Design the stopper for the inner mouth of a drone's hollow spray arm, 8,000 a year. The mouth is 56.6 x 36.6 mm with 5.3 mm corners; four ribs, 6.5 mm wide, stand 3.8 mm into it from top and bottom, 18 mm to each side of the centre. Through it pass an 8 mm hose, two 4.5 mm power leads and a 3 mm signal lead. The hose rises from a port 18 mm off the centre line and 26 mm before the mouth, on the left in half of the arms and on the right in the others. The power leads come from a socket 3.3 mm below the centre, 3.6 mm to each side. It must keep damp and dust that enter the arm out of the electronics. There is no load beyond vibration.

With no load and four lines to seal, a soft plug is enough: closed-cell foam, 6 mm thick, cut on a steel-rule die. The cut is flat, so the outline does all the work.

It measures 58 x 38 mm, 0.7 mm over the mouth on every side. The notches for the ribs are 5.8 mm wide and also 0.7 mm short in depth, so the foam presses on the ribs as well.

Each hole is 1 mm smaller than its line: 7 mm for the hose, 3.5 mm for the power leads and 2 mm for the signal lead. A hole of the line's own diameter is too wide to seal: only the little squeeze that comes through from the outline would press on the lines, and the hose, which bends up from its port just before the mouth, could lean to one side and open a gap. The hose passes at 18 mm to the side and 7 mm up, in line with its port. The power leads pass near the middle, at 4 and 9 mm below the centre, close to their socket. At least 4.7 mm of foam stays between the hose and the nearest notch, and between the two power leads.

The mouth is symmetrical, so the same piece turned back to front serves the arms with the hose on the other side.

The foam goes over its lines through knife cuts, which the same die makes: from the hose and the signal lead to the nearer side, and from the power leads straight down. The hose's shortest way out is up into a notch, but there the rib, 0.7 mm wider than the notch, would spread the cut. At the sides and the bottom, the squeeze of the outline keeps the cuts shut.

The part in CadQuery (millimetres):

```python
"""Spray arm bung."""

import cadquery as cq

ROOT_W = 60
ROOT_H = 40
ROOT_CORNER = 7
ROOT_WALLS = (1.7, 2.7)
ROOT_RIB_Y, ROOT_RIB_W, ROOT_RIB_DEEP = 18, 6.5, 5.5
HOSE_D, POWER_D, SIGNAL_D = 8, 4.5, 3  # what an arm carries: spray hose, 12 AWG leads, signal lead
BUNG_T, BUNG_SQUEEZE = 6, 0.7  # closed-cell foam shuts each root's mouth
BUNG_HOSE, BUNG_POWER, BUNG_SIGNAL = (18, 7), ((4, -4), (-4, -9)), (-14, 0.5)
BUNG_GRIP = 1  # each hole is this much smaller than its line
BUNG_CUT, BUNG_CUT_WAYS = 0.05, (180, -90, -90, 0)  # a knife cut's drawn width, and its way out from each hole, clear of the ribs
BUNG_SIZE = [size - 2 * (ROOT_WALLS[0] - BUNG_SQUEEZE) for size in (ROOT_W, ROOT_H)]
BUNG_CORNER, BUNG_NOTCH = ROOT_CORNER - ROOT_WALLS[0] + BUNG_SQUEEZE, (ROOT_RIB_W - BUNG_SQUEEZE, ROOT_RIB_DEEP - ROOT_WALLS[0])
FRONT_BUNG_HOLES = [(BUNG_SIGNAL, SIGNAL_D), *[(at, POWER_D) for at in BUNG_POWER]]
SPRAY_BUNG_HOLES = FRONT_BUNG_HOLES + [(BUNG_HOSE, HOSE_D)]
holes = SPRAY_BUNG_HOLES

notches = (
    cq.Workplane("XY")
    .rarray(2 * ROOT_RIB_Y, BUNG_SIZE[1] - BUNG_NOTCH[1], 2, 2)
    .rect(*BUNG_NOTCH)
    .extrude(BUNG_T)
)
piece = (
    cq.Workplane("XY")
    .box(*BUNG_SIZE, BUNG_T, centered=(True, True, False))
    .edges("|Z")
    .fillet(BUNG_CORNER)
    .cut(notches)
)
for (at, d), way in zip(holes, BUNG_CUT_WAYS):
    top = cq.Workplane("XY", origin=(*at, BUNG_T)).transformed(rotate=(0, 0, way))
    knife = top.box(BUNG_SIZE[0], BUNG_CUT, 3 * BUNG_T, centered=(False, True, True), combine=False)
    piece = piece.copyWorkplane(top).hole(d - BUNG_GRIP).cut(knife)

result = piece
```
